One side of a pallet truck's welded load frame. It ties a fork to the lift linkage and encloses the battery.

Datum: on the floor below the fork heel, x forward, z up.
- Fork: top at z 80, underside at z 30, end at x 4. It is folded from 5 mm sheet, and its top meets its outer face in a bend of 12.5 mm outer radius. The plate stands flush with its outer face.
- Lower shaft, 30 mm, at (33, 107). It pushes with 27 kN forward and 7 kN down.
- Upper shaft, 25 mm, at (95, 795), lightly loaded.
- A cross wall's front face at x 143, from z 55 to 871; a battery shelf's top at z 314; a heel beam's back at x -35, up to z 160.
- The battery comes out backward above the shelf. Its cover fills the space behind a line from (17, 282) to (61, 864), and its lid lies at z 871. The lid begins at x 76; behind that the cover's top slopes down at 23 degrees.
- Nothing may pass x 143.5, to keep a finger gap.
- Indoor use; 400 a year.

The lower shaft decides the thickness. 28 kN on a 30 mm seat in 10 mm plate is 93 MPa, low for S355. The plate is flat, so it is laser-cut. Both shaft seats are reamed in line through the finished weldment, because welding would pull bores made earlier out of line. The model is the laser's blank, and its bores are 2 mm smaller, 28 and 23 mm: cut at the finished 30 and 25 mm, they would leave the reamer nothing to cut. After welding they are first bored in line to 0.3 mm under size, because a reamer takes little more than that and follows the hole it finds.

The foot stands over the bend of the fork's top from x -35 to 4. It all but touches the fork at its inner face, and the groove below it opens to 12.5 mm at the outer face; the weld must fill this groove. The plate then runs down in front of the fork's end to z 30. The seam therefore takes in two edges of the fork, close to the loaded seat.

Up to z 281 the plate is full depth and closes the heel beam's end. Above that its back edge steps forward to x 18 and slants to (62, 863). This makes room for the cover and gives its edge 1 mm of play. The front edge at x 143 is flush with the cross wall.

The model, in CadQuery:

```python
"""Side plate, the laser's blank, drawn flat: x runs forward, y is the height above the floor, and the thickness lies along z."""

import cadquery as cq

FORK_H = 50
FORK_TOP = 80
FORK_END = 4
FORK_LOW = FORK_TOP - FORK_H
CRANK = (33, 107)
UPPER = (95, 795)
CRANK_SHAFT_D = 30
UPPER_SHAFT_D = 25
BORE_STOCK = 2  # left in the bores' diameters, which are bored and reamed in line after welding
FRAME_BACK, FRAME_FRONT, FRAME_TOP, FRAME_LOW = -35, 143, 871, 55
SIDE_T = 10
CHEEK_STEP, CHEEK_SLANT = 281, ((18, 281), (62, 863))
COVER_RIDGE_X = 76


def make_side_plate():
    outline = [
        (FORK_END, FORK_LOW),
        (67, FORK_LOW),
        (122, FRAME_LOW),
        (FRAME_FRONT, FRAME_LOW),
        (FRAME_FRONT, FRAME_TOP),
        (COVER_RIDGE_X + 3, FRAME_TOP),
        CHEEK_SLANT[1],
        CHEEK_SLANT[0],
        (FRAME_BACK, CHEEK_STEP),
        (FRAME_BACK, FORK_TOP),
        (FORK_END, FORK_TOP),
    ]
    return (
        cq.Workplane("XY")
        .polyline(outline)
        .close()
        .pushPoints([CRANK])
        .circle((CRANK_SHAFT_D - BORE_STOCK) / 2)
        .pushPoints([UPPER])
        .circle((UPPER_SHAFT_D - BORE_STOCK) / 2)
        .extrude(SIDE_T)
    )


result = make_side_plate()
```
